Two a year are needed of a lever that gets under a 1.36 kg opponent and raises it by at least 45 mm at a tip 77.5 mm ahead of its pivot. The pivot, a 3 mm steel pin 5.5 mm above the floor, is the datum; the body leaves 24.6 mm of width around it. Behind it, a 3 mm drive pin moves on a 23.5 mm radius about an axis 41 mm back and 9.4 mm up, from 14° above the forward level to 22° below. The drive pin sticks out 7 mm on each side of a central arm 8 mm wide. A steel plate rising rearward at 43.5° passes 3.1 mm from the pivot and covers everything behind it. If the tip is held down, the drive can stall with about 5 N·m at the pivot, less once the lever bends.

Behind the pivot there is only the wedge between plate and floor, and the tail has to swing inside it. Its back runs parallel to the plate, 2.7 mm from the pivot. Its belly ends almost level, 1.5 mm above the floor, after 40° of lift, which raises the tip 51 mm.

The part is printed in PA12 on its side, and its eye is drilled to 3.1 mm. The tail is 23.8 mm wide and split by an 8.8 mm throat for the drive arm. That leaves two 7.5 mm cheeks, each with a 3.4 mm slot. The slots take the drive pin's 5 mm of slide and push the tongue both ways.

The blade is 20.4 mm wide, 6.5 mm thick at its root and 0.8 mm at its tip. Lifting puts 13.3 × 77.5 = 1,030 N·mm on the eye, about 8 MPa in bending. Stall gives an estimated 40 MPa there, against 48 for the nylon, still to be tested.

The part in build123d (millimetres):

```python
"""Long tongue."""

import math
from build123d import *

SIDES = (-1, 1)
FIT = 0.2
LEAD_IN = 0.4
WEDGE_SLOPE = 43.5
TIP_T = 0.8
CRANK_ARM_W = 8
PIN_RUN_D = 3.1
PIN_PRINT_D = 3.4
TONGUE_W, TONGUE_T = 20.4, 6.6
PIVOT = (-74.7, 5.5)
HEEL_R, TONGUE_TIP_GAP = 3.3, 0.3  # the heel stays clear of the floor with an opponent lifted
TONGUE_REACH = {"short": 61, "long": 77.5}
CHISEL_L, CHISEL_R = 14.5, 40
KNEE_H, KNEE_R = 3.05, 6  # above the pivot
LIFT = 40  # the tail swings between the wedge plate and the floor; both ends are set in the transmitter
TAIL_W, TAIL_FLARE_Y = 23.8, (-7, -3)  # eye and tail fill the lifter slot
TAIL_L, TAIL_R, TAIL_BACK, TAIL_BELLY, TAIL_THROAT = 28.6, 3, 2.7, 4, 14.4  # the back runs parallel to the plate
TAIL_SLOT, TAIL_SLOT_SLOPE, TAIL_SLOT_OFFSET = (17.6, 23.2), 27.5, 4.9  # along the slot, its slope to the floor, and its line above the pivot


def on_tail(along, above, slope=LIFT):
    """(y, z) from the tongue's pivot, of a point given along and above a line that rises rearward at that slope."""
    c, s = math.cos(math.radians(slope)), math.sin(math.radians(slope))
    return along * c - above * s, along * s + above * c


def outline(points):
    """A face through the points, facing +z whichever way round they run."""
    area = sum(a[0] * b[1] - b[0] * a[1] for a, b in zip(points, [*points[1:], points[0]]))
    return Face(Wire.make_polygon(points if area > 0 else points[::-1]))


reach = TONGUE_REACH["long"]

sole, slope = TONGUE_TIP_GAP - PIVOT[1], math.radians(WEDGE_SLOPE)
shoulder = (CHISEL_L - reach, sole + TONGUE_T)
knee = ((KNEE_H - TAIL_BACK / math.cos(slope)) / math.tan(slope), KNEE_H)
ends = [on_tail(TAIL_L + FIT, TAIL_BACK, WEDGE_SLOPE), on_tail(TAIL_L, -TAIL_BELLY)]
with BuildPart() as arm:
    with BuildSketch(Plane.YZ) as side:
        with BuildLine():
            Polyline((0, -HEEL_R), (-reach, sole), (-reach, sole + TIP_T), shoulder, (TAIL_FLARE_Y[0], KNEE_H), knee, *ends, on_tail(0, -HEEL_R))
            RadiusArc(on_tail(0, -HEEL_R), (0, -HEEL_R), HEEL_R)
        make_face()
        for corner, r in ((shoulder, CHISEL_R), (knee, KNEE_R), *[(end, TAIL_R) for end in ends]):
            fillet(side.vertices().sort_by_distance((*corner, 0))[0], r)
        Circle(PIN_RUN_D / 2, mode=Mode.SUBTRACT)
        with Locations(on_tail(sum(TAIL_SLOT) / 2, TAIL_SLOT_OFFSET, TAIL_SLOT_SLOPE)):
            SlotCenterToCenter(TAIL_SLOT[1] - TAIL_SLOT[0], PIN_PRINT_D, rotation=TAIL_SLOT_SLOPE, mode=Mode.SUBTRACT)
    extrude(amount=TAIL_W / 2, both=True)
    # The blade is narrower than the eye
    with BuildSketch():
        for s in SIDES:
            add(outline([(s * TAIL_W / 2, TAIL_FLARE_Y[1]), (s * TONGUE_W / 2, TAIL_FLARE_Y[0]), (s * TONGUE_W / 2, -reach - 1), (s * TAIL_W / 2, -reach - 1)]))
    extrude(amount=TONGUE_T, both=True, mode=Mode.SUBTRACT)
    # Throat for the crank's arm
    with BuildSketch(Plane(Rotation(LIFT, 0, 0))):
        with Locations((0, TAIL_THROAT)):
            RectangleRounded(CRANK_ARM_W + 2 * LEAD_IN, TAIL_L, LEAD_IN, align=(Align.CENTER, Align.MIN))
    extrude(amount=TONGUE_T, both=True, mode=Mode.SUBTRACT)

result = arm.part
```
